A spring kicker is cocked by a cam, and this shaft carries that cam across the kicker's frame. Distances are from the cam's middle. The cam is 10 mm wide with a 15 mm bore and a key 5 mm wide and 10 mm long. A freewheel with a 15 mm bore sits from 44.5 to 55.5 mm on one side, on a low 5 mm key of the same length, with a loose spacer between it and the cam. From there a coil spring, 16 mm inside, pushes with 190 N toward a 13 mm bore thrust washer, 2.5 mm thick, which lies against the flange of the bush on that side. Flanged bushes of 12 mm bore have their inner faces at 95 mm on both sides and are 12 mm long. The shaft turns at 33 rpm with up to 10.5 N m. When a hard ball hits the kicker, the lever falls back on the cam with an estimated 2.4 kN. Five a year.

The 2.4 kN blow decides the material. Between bushes 202 mm apart it bends the shaft with 2400 × 0.202 / 4 = 121 N m. At the cam's keyseat a 15 mm section keeps about 258 mm³ of section modulus, so the stress is near 470 MPa. Plain C45 would bend; quenched and tempered 42CrMo4 holds.

On the side without the freewheel, the shaft is 18 mm thick. One end of that length is the shoulder for the cam, and the other runs against the bush's flange. The spring pushes freewheel, spacer and cam against the shoulder, so no rings or nuts are needed. The rest is 15 mm, down to 12 mm journals with 0.04 mm of play.

The keyseats are 15 mm long with round ends, which leaves 10 mm straight for the square-ended keys. They are 3 mm deep at the cam and 1.9 mm at the freewheel. The shaft is turned with the tailstock in two set-ups, then milled. The centre hole in the freewheel's end is made with a 60° centre drill of 2 mm pilot, to 4 mm across at the mouth. The tailstock's 60° point bears on the cone, and the pilot, 4 mm deep from the end face, keeps its tip free. In a plain 90° cone, 2 mm deep, the point would touch only the bottom.

The model, in build123d:

```python
"""Camshaft."""

from build123d import *

KEYS = {3: (1.8, 1.4), 4: (2.5, 1.8), 5: (3, 2.3)}  # DIN 6885 width: depth in the shaft, depth in the hub
CAM_KEY, LOW_KEY = (5, 5, 10, *KEYS[5]), (5, 3, 10, 1.9, 1.2)  # DIN 6885 B and DIN 6885-3, square-ended: width, height, length, depth in the shaft and in the hub
FRAME_X = 108
CHEEK_T = 10
CAM_T = 10
FREEWHEEL = (15, 35, 11)
CAM_SEAT, CAM_BUSH, CAM_SPACER_L, CAMSHAFT_END = FREEWHEEL[0], (12, 18, 12, 24, 3), 39.5, 118
THRUST_WASHER = (13, 24, 2.5)
CAM_GEAR_X = CAM_T / 2 + CAM_SPACER_L
_inside, _journal = FRAME_X - CHEEK_T - CAM_BUSH[4], CAM_BUSH[0] - 0.04
_washer = _inside - THRUST_WASHER[2] - 0.5
CAMSHAFT_TURN = [(0, -CAMSHAFT_END, 0), (_journal, -CAMSHAFT_END, 1), (_journal, -_inside, 0), (18, -_inside, 0.5), (18, -CAM_T / 2, 0.3), (CAM_SEAT - 0.02, -CAM_T / 2, 0),
                 (CAM_SEAT - 0.02, _washer, 0.5), (_journal, _washer, 0), (_journal, CAMSHAFT_END, 1), (4, CAMSHAFT_END, 0),
                 (2, CAMSHAFT_END - 1.73, 0), (2, CAMSHAFT_END - 4, 0), (0, CAMSHAFT_END - 4.6, 0)]  # 60 degree centre with a 2 mm pilot
CAM_KEYS = [(middle, key[2] + key[0], key[3]) for middle, key in ((0, CAM_KEY), (CAM_GEAR_X + FREEWHEEL[2] / 2, LOW_KEY))]  # middle, length, depth
X = Vector(1, 0, 0)
Z = Vector(0, 0, 1)


def chamfered(section):
    """The (radius, height) corners of a turned section."""
    corner, points = [Vector(d / 2, z) for d, z, _ in section], []
    for k, (_, _, edge) in enumerate(section):
        near = (corner[k - 1], corner[(k + 1) % len(corner)])
        points += [corner[k] + (n - corner[k]).normalized() * edge for n in near] if edge else [corner[k]]
    return [(p.X, p.Y) for p in points]


def half_section(section):
    return Face(Wire.make_polygon([(r, 0, z) for r, z in chamfered(section)]))


def keyseat(shaft, width, middle, length, depth=0):
    with BuildSketch(Plane((shaft / 2 - (depth or KEYS[width][0]), 0, middle), x_dir=Z, z_dir=X)) as seat:
        SlotOverall(length, width)
    extrude(seat.sketch, width, dir=X, mode=Mode.SUBTRACT)


with BuildPart() as shaft:
    revolve(half_section(CAMSHAFT_TURN), Axis.Z)
    for seat in CAM_KEYS:
        keyseat(CAM_SEAT, 5, *seat)

result = shaft.part
```
